- Purpose: keep the hinge side of a sheet-steel door straight. The door is 1.5 mm thick and hangs on three hinges 373 mm apart.
- Load: a 40 N hand push midway between two hinges.
- Datum: the hinge pin line, measured across the inside of the door.
- The hinge fittings and an earthing nut take up the first 18 mm. Breaker handles come close behind the door from 100 mm on.
- The outer hinge fittings end 394 mm above and below the door's middle.
- Along the door there are 902 mm between its turned edges.
- With the door shut, the box's rim lies 21.5 mm behind the door's inner face.
- Indoors. Painted with the door.
- 2,000 a year, with no tool of its own.

A flat strip adds little to a thin door, so this is a Z-section: a 15 mm flange on the door, a 20 mm web and a 20 mm inner flange, in the door's own 1.5 mm DC01. Its second moment is about 5,000 mm⁴, against 28 mm⁴ for a 100 mm width of door skin. The 40 N push over 373 mm then bends it by about 0.04 mm.

The 20 mm depth stops 1.5 mm short of the rim's plane. The web stands 44 mm from the pin line. The inner flange points back toward the hinges and the 15 mm flange away from them, so the part lies between 24 and 57.5 mm, clear of the nut and the handles.

At 860 mm it runs 36 mm past the outer hinge fittings and stays inside the turned edges. It is a laser-cut strip folded on standard brake tools, the short flange first, turned over for the second fold, then welded to the door before painting.

The 15 mm flange points away from the hinges for the sake of its spot welds. Folded toward them, it would lie wholly under the inner flange at a distance of 17 mm, and the door's turned edge at the hinges, 18.5 mm deep, would bar the way in from the side. Between 42.5 and 57.5 mm from the pin line it is open from behind: a straight 13 mm electrode, centred at 51.5 mm, passes the web with 1 mm to spare. The second moment is the same either way, and the door's skin keeps the Z from bending sideways.

The model, in build123d:

```python
"""Door stiffener. x runs across the door, away from the hinges, and its zero lies 44 mm from the pin line;
y runs along the door from its middle; z = 0 is the door's inner face, and the part lies behind it, at negative z."""

from math import acos, atan2, cos, degrees, radians, sin, tan
from build123d import *

SHEET, BEND_R = 1.5, 1.5
STIFFENER = 20
STIFFENER_L = 860
STIFFENER_LAP = 15  # the flange that is spot welded to the door; it points away from the hinges, so that an electrode reaches it


def polar(r, angle):
    return Vector(r * cos(radians(angle)), r * sin(radians(angle)))


def heading(v):
    return degrees(atan2(v.Y, v.X))


def outline(points, plane=Plane.XY):
    """A sketch inside these corners; a third number is a corner's radius."""
    if sum(a[0] * b[1] - a[1] * b[0] for a, b in zip(points, points[1:] + points[:1])) < 0:
        points = points[::-1]
    corners, edges, ends = [Vector(*p[:2]) for p in points], [], []
    for k, (p, given) in enumerate(zip(corners, points)):
        if len(given) < 3:
            ends.append((p, p))
            continue
        u, v = (corners[k - 1] - p).normalized(), (corners[(k + 1) % len(corners)] - p).normalized()
        r, half = given[2], acos(u.dot(v)) / 2
        ends.append((p + u * (r / tan(half)), p + v * (r / tan(half))))
        edges.append(Edge.make_three_point_arc(ends[-1][0], p + (u + v).normalized() * (r / sin(half) - r), ends[-1][1]))
    edges += [Edge.make_line(a[1], b[0]) for a, b in zip(ends, ends[1:] + ends[:1]) if (a[1] - b[0]).length > 1e-6]
    face = Face(Wire(edges))
    return plane * (face if face.normal_at().Z > 0 else -face)


def folded(path, t, r, plane=Plane.XY):
    """The section of a sheet t thick whose middle follows the path, with inside radius r at each bend."""
    points = [Vector(*p) for p in path]
    ways = [heading(b - a) for a, b in zip(points, points[1:])]
    sides = {1: [], -1: []}
    for p, before, after in zip(points, ways[:1] + ways, ways + ways[-1:]):
        bend = (after - before + 180) % 360 - 180
        for side, corners in sides.items():
            q = p + polar(t / 2 / cos(radians(bend / 2)), before + bend / 2 + side * 90)
            corners.append((q.X, q.Y, r if bend * side > 0 else r + t) if abs(bend) > 1e-6 else (q.X, q.Y))
    return outline(sides[-1] + sides[1][::-1], plane)


MID = SHEET / 2
STIFFENER_PATH = [(STIFFENER_LAP - SHEET, -MID), (-MID, -MID), (-MID, MID - STIFFENER), (-STIFFENER, MID - STIFFENER)]

with BuildPart() as stiffener:
    extrude(folded(STIFFENER_PATH, SHEET, BEND_R, Plane.XZ), STIFFENER_L / 2, both=True)

result = stiffener.part
```
